- 400 a year, for the inspection head of a robot arm.
- Holds a small industrial camera on three hexagon posts inside a moulded shroud.
- Posts: 5.5 mm across flats, M3 threads in their ends, on a 50 mm circle at 60°, 180° and 300°. Their ends are the datum.
- Camera: a 29 mm cube whose front lies at the datum. It has four M2 threads, 4 mm deep, on a 24 mm square in line with 0°. A round nose, 28 mm across, stands 12 mm forward.
- A 30 mm wide lens seats on the end of the nose and must not touch anything else.
- The shroud leaves 90 mm free inside at this height.
- Camera and lens weigh 135 g; allow three times their weight.

The load is only 0.135 × 9.81 × 3 = 4 N, so a flat plate does it. I laser cut it from 2 mm 5052 sheet.

It lies in front of the camera body, with the nose through a 28.4 mm hole. The nose then stands 10 mm past the plate. The M2 heads take 2 mm of that, so the lens seats with 8 mm to spare. An M2 × 5 screw has 3 mm in the camera, short of the bottom of its thread.

A 58 mm disc just covers the corners of the posts, and there is no reason to fill the shroud. The 2.4 mm camera holes keep 1.5 mm of metal to the nose hole, and the 3.4 mm post holes keep 2.3 mm to the rim.

The model, in CadQuery:

```python
"""Camera plate."""

import math
import cadquery as cq

CLEAR = {2: 2.4, 2.5: 2.9, 3: 3.4, 4: 4.5, 5: 5.5, 6: 6.6, 8: 9}
CORNERS = (45, 135, 225, 315)  # angles of the camera's screws
BELL_CIRCLE = 50
THIRDS = (60, 180, 300)
CAMERA_SCREWS = 24
CAMERA_PLATE = (58, 28.4, 2)


def around(d, angles):
    return [(d / 2 * math.cos(math.radians(a)), d / 2 * math.sin(math.radians(a))) for a in angles]


CAMERA_CORNERS = around(CAMERA_SCREWS * math.sqrt(2), CORNERS)

outside, hole, thickness = CAMERA_PLATE
plate = cq.Workplane("XY").circle(outside / 2).circle(hole / 2).extrude(thickness)
for screw, places in ((2, CAMERA_CORNERS), (3, around(BELL_CIRCLE, THIRDS))):
    holes = cq.Workplane("XY").pushPoints(places).circle(CLEAR[screw] / 2).extrude(thickness)
    plate = plate.cut(holes)

result = plate
```
